All supplies enter the robot through one plate on the back of its base. Measure y from the centre line and z from the stand.

The base's rear face is 194 mm wide at z = 20 and 188 mm at z = 130. Its opening runs over y = ±83 and z = 30 to 121, and six M4 threads sit at y = ±89, z = 30, 75 and 120.

The plate carries:
- two connector housings, each with a 35 × 60 cut-out, four M4 on 32 × 83 and a 43 × 93 flange
- two air unions, M10 × 1
- an earth screw, M4, on its inner face, with a toothed washer that bites through the paint
- a battery board behind it, on M3 spacers at 48 × 54
- a 48 × 70 lid with four M3 on 28 × 62, over a 37 × 54 opening, so that cells are changed from outside

Fitters pull heavy plugs here, and nuts behind the plate can't be reached. Coolant mist; 800 a year.

Since no nut can be reached from behind, every fitting screws into the plate itself, and that sets its thickness. At 5 mm an M4 screw gets seven turns and the M10 × 1 air unions five. A 2 mm sheet would give the unions only two.

I cut the outline, windows and six clearance holes by laser from S235, then drill and tap the threads in a jig and paint the plate.

The outline follows the base's rear face, with 5 mm corners. The two connectors stand upright side by side at y = 54 and -2, which leaves 13 mm between their flanges. The battery window takes the other side at y = -52, high up at z = 88. That leaves room beneath its lid for the two air unions at z = 44. The board's spacers and the lid share the window's centre, so the cells lie right behind the opening.

The part in build123d (millimetres):

```python
"""Connector plate, lying on its inner face: x here is the brief's y, y is the brief's z, and z runs outward from the base."""

from collections import namedtuple
from math import acos, radians, tan
from build123d import *

Z = Vector(0, 0, 1)
DRAFT = 1.5
LEAD_IN = 0.5
PITCH = {3: 0.5, 4: 0.7, 5: 0.8, 6: 1, 8: 1.25, 10: 1.5, 12: 1.75}
CLEAR = {3: 3.4, 4: 4.5, 5: 5.5, 6: 6.6}
DRILL_POINT = 140
FOOT_HIGH = 20
BOX_HALF = 97
BOX_TOP = 130
PLATE, SOCKETS_Y, SOCKET_Z, SOCKET_CUT, SOCKET_SCREWS = 5, (54, -2), 75, (35, 60), (32, 83)  # bulkhead housing, size 10 B
AIR_INLETS = [(-72, 44), (-48, 44)]
AIR_THREAD = 10
FINE = 1
BATTERY_AT = (-52, 88)
BATTERY_HOLES = (48, 54)
BATTERY_WINDOW = (37, 54)
BATTERY_LID_SCREWS = (28, 62)
PLATE_EARTH = (77, 50)


def grid(wide, high, centre=(0, 0)):
    return [(centre[0] + a * wide / 2, centre[1] + b * high / 2) for a, b in ((-1, -1), (1, -1), (1, 1), (-1, 1))]


def on_z(z, points):
    return [Vector(x, y, z) for x, y in points]


def bends(corners):
    """For each corner (x, y, radius) of an anticlockwise outline: its place, the ways in and out, and its radius."""
    places = [Vector(x, y) for x, y, _ in corners]
    return [(p, (p - places[k - 1]).normalized(), (places[(k + 1) % len(places)] - p).normalized(), corners[k][2]) for k, p in enumerate(places)]


def outline(corners, plane=Plane.XY):
    """The face inside corners (x, y, radius)."""
    arcs, edges = [], []
    for p, way_in, way_out, r in bends(corners):
        reach = r and r * tan(acos(way_in.dot(way_out)) / 2)
        arcs.append((p - way_in * reach, way_in, p + way_out * reach))
    for k, (start, way, end) in enumerate(arcs):
        if (start - arcs[k - 1][2]).length > 1e-5:
            edges.append(Edge.make_line(arcs[k - 1][2], start))
        if (end - start).length > 1e-5:
            edges.append(Edge.make_tangent_arc(start, way, end))
    return plane * Face(Wire(edges))


def prism(corners, plane, height, mode=Mode.ADD):
    extrude(outline(corners, plane), height, dir=plane.z_dir, mode=mode)


def rod(d, z0, z1, at=((0, 0),), mode=Mode.ADD):
    with Locations(*on_z((z0 + z1) / 2, at)):
        Cylinder(d / 2, z1 - z0, mode=mode)


class Holes(namedtuple("Holes", "kind d depth at out fine", defaults=(None,))):
    """Like holes that open at the points toward out. kind: drill, tap, ream, spot or sink (flat floor, milled or drilled) or seat (a fit, with a lead-in)."""
    pitch = property(lambda self: self.fine or PITCH.get(self.d, 0))
    drill_d = property(lambda self: self.d - {"tap": self.pitch, "ream": 0.2}.get(self.kind, 0))
    drill_depth = property(lambda self: self.depth + {"tap": 2 * self.pitch, "ream": 1}.get(self.kind, 0))
    tip = property(lambda self: self.drill_depth + self.drill_d / 2 / tan(radians(DRILL_POINT / 2)))

    def section(self):
        r, pilot = self.d / 2, self.drill_d / 2
        mouth = [(r + LEAD_IN, 0), (r, -LEAD_IN)] if self.kind == "seat" else [(r, 0)]
        floor = [(0, -self.depth)] if self.kind in ("spot", "sink", "seat") else [(0, -self.tip)]
        core = [(pilot, -self.depth), (pilot, -self.drill_depth)] if pilot < r else []
        return [(0, 0), *mouth, (r, -self.depth), *core, *floor]


def drill(*sets):
    for holes in sets:
        tool = Solid.revolve(outline([(*c, 0) for c in holes.section()], Plane.XZ), 360, Axis.Z)
        add([Plane(p, z_dir=holes.out) * tool for p in holes.at], mode=Mode.SUBTRACT)


def flat(corners, thickness, holes=(), windows=()):
    """A piece cut from sheet; holes: (diameter, places)."""
    with BuildPart() as sheet:
        prism(corners, Plane.XY, thickness)
        for window in windows:
            prism(window, Plane.XY, thickness, Mode.SUBTRACT)
        for d, places in holes:
            rod(d, 0, thickness, places, Mode.SUBTRACT)
    return sheet.part


BOX_TAPER = (BOX_TOP - FOOT_HIGH) * tan(radians(DRAFT))
BOX_SECTION = [(-BOX_HALF, FOOT_HIGH, 0), (BOX_HALF, FOOT_HIGH, 0), (BOX_HALF - BOX_TAPER, BOX_TOP, 5), (BOX_TAPER - BOX_HALF, BOX_TOP, 5)]
PLATE_OUTLINE = [(y, z, 5) for y, z, _ in BOX_SECTION]
PLATE_SCREWS = [(y, z) for y in (-89, 89) for z in (30, 75, 120)]
SOCKET_HOLES = [p for y in SOCKETS_Y for p in grid(*SOCKET_SCREWS, (y, SOCKET_Z))]
PLATE_THREADS = [Holes("tap", 3, PLATE + 1.5, on_z(PLATE, grid(*BATTERY_HOLES, BATTERY_AT) + grid(*BATTERY_LID_SCREWS, BATTERY_AT)), Z),
                 Holes("tap", 4, PLATE + 2, on_z(PLATE, [*SOCKET_HOLES, PLATE_EARTH]), Z), Holes("tap", AIR_THREAD, PLATE + 2.5, on_z(PLATE, AIR_INLETS), Z, FINE)]


def connector_plate_blank():
    windows = [[(*p, 2) for p in corners] for corners in (*(grid(*SOCKET_CUT, (y, SOCKET_Z)) for y in SOCKETS_Y), grid(*BATTERY_WINDOW, BATTERY_AT))]
    return flat(PLATE_OUTLINE, PLATE, [(CLEAR[4], PLATE_SCREWS)], windows)


with BuildPart() as plate:
    add(connector_plate_blank())
    drill(*PLATE_THREADS)

result = plate.part
```
